- Keeps a tower of a wooden toy from sliding off the end of its fixed axle. There is one at each end, and the same piece must serve both.
- Datum: the axle's centre line.
- Axle end: a flat strip 2.5 mm thick, 9.4 mm wide at one end of the ride and 10.2 mm at the other. Just outside the tower it has a notch 2.5 mm wide, from one edge to the centre line.
- Tower: a mast 16.5 mm wide, with a slot that fits the strip.
- Nearest obstacle: the top of a motor box, 19 mm below the centre line.
- Load: children's hands pushing the towers apart; nothing turns here.
- It goes on sideways by hand, without tools or glue, and shows from outside.
- 20,000 a year.

The strip's notch is 2.5 mm wide and stops at the centre line, so the natural partner is a 2.5 mm plate slotted to its own centre. Each takes half of the other, and they lock at right angles.

I make it a disc 17.5 mm across, laser-cut from plywood. That reaches 3.6 mm past one end of the larger tower slot; at the other end the disc's own slot runs out in line with the tower's, and the disc bears on the mast at either side of it. It just covers the 16.5 mm mast, and stays well clear of the motor box.

The slot is 2.48 mm wide. A crush rib on each cheek, 2.2 mm from the root, narrows it to 2.24 mm. With the ribs that close to the centre, both the 9.4 and the 10.2 mm strip reach them, so one cap fits both ends. The other half of the disc stays whole and carries the push.

CAD program (FreeCAD, mm):

```python
"""Axle cap."""

import FreeCAD as App
import Part
from FreeCAD import Vector

SHEET = 2.5  # basswood craft plywood; set to each batch's measured thickness
GRIP = 0.02
SLOT = SHEET - GRIP
RIB_H, RIB_W = 0.12, 0.6
RIB_AT = 2.2  # from the root of a halving slot
CAP_D = 17.5


def halving(length):
    """Corners of an open slot from its root along +x, with a crush rib on each cheek."""
    side = SLOT / 2
    half = [(0, -side), (RIB_AT - RIB_W / 2, -side), (RIB_AT, RIB_H - side), (RIB_AT + RIB_W / 2, -side), (length, -side)]
    return [Vector(x, y, 0) for x, y in half + [(x, -y) for x, y in reversed(half)]]


corners = halving(CAP_D)
slot = Part.Face(Part.makePolygon(corners + corners[:1])).extrude(Vector(0, 0, SHEET))
cap = Part.makeCylinder(CAP_D / 2, SHEET).cut(slot)

# the slot opens towards -x
result = cap.rotated(Vector(0, 0, 0), Vector(0, 0, 1), 180)
Part.show(result)
```
